The lengthwise rails of a shelving unit are steel tubes, 15 mm wide and 30 mm high with a 1.2 mm wall and 2 mm corner radii, and this piece closes each end. It is welded to the tube, and the weld is dressed flush with the tube's outside. Its outer face is drawn flat against a crossbar by two M6 bolts on the rail's centreline, 7.5 mm above and below the middle. The bolts run into square weld nuts, 10 mm wide, fixed to its inner face. Each bolt pulls with about 4,000 N, and sideways pushes on the unit add 10.5 N m of bending. With eight to a unit, 24,000 are needed a year.

At 24,000 a year a die pays, so the plate is pierced and blanked from 2 mm S235 steel strip, then tumbled to take off the burrs.

It measures 13.8 × 28.8 mm, which is 0.6 mm inside the tube's outline all round. That leaves half of the tube's 1.2 mm wall showing as an open corner, where the weld can sit and still be dressed flush. The 1.4 mm corner radii follow the tube's corners at the same distance.

Two 7 mm holes at 15 mm centres clear the M6 bolts by 0.5 mm all round. They leave 3.4 mm of metal to the edges, more than the plate's thickness, so they pierce cleanly. The bolts squeeze the plate between nut and crossbar, so 2 mm is enough for the clamp force.

The part in CadQuery (millimetres):

```python
"""End plate."""

import cadquery as cq

RAIL_TUBE = (15, 30, 1.2)
TUBE_ROUND = 2
PLATE_T, PLATE_STEP = 2, 0.6  # rail end plate, and the corner that it leaves open for its weld
PLATE_W, PLATE_H = (size - 2 * PLATE_STEP for size in RAIL_TUBE[:2])
BOLT_PITCH = 15
NUT_HOLE = 7

result = (
    cq.Workplane("XY")
    .rect(PLATE_W, PLATE_H)
    .extrude(PLATE_T)
    .edges("|Z")
    .fillet(TUBE_ROUND - PLATE_STEP)
    .faces(">Z")
    .workplane(origin=(0, 0, PLATE_T))
    .pushPoints([(0, -BOLT_PITCH / 2), (0, BOLT_PITCH / 2)])
    .hole(NUT_HOLE)
)
```
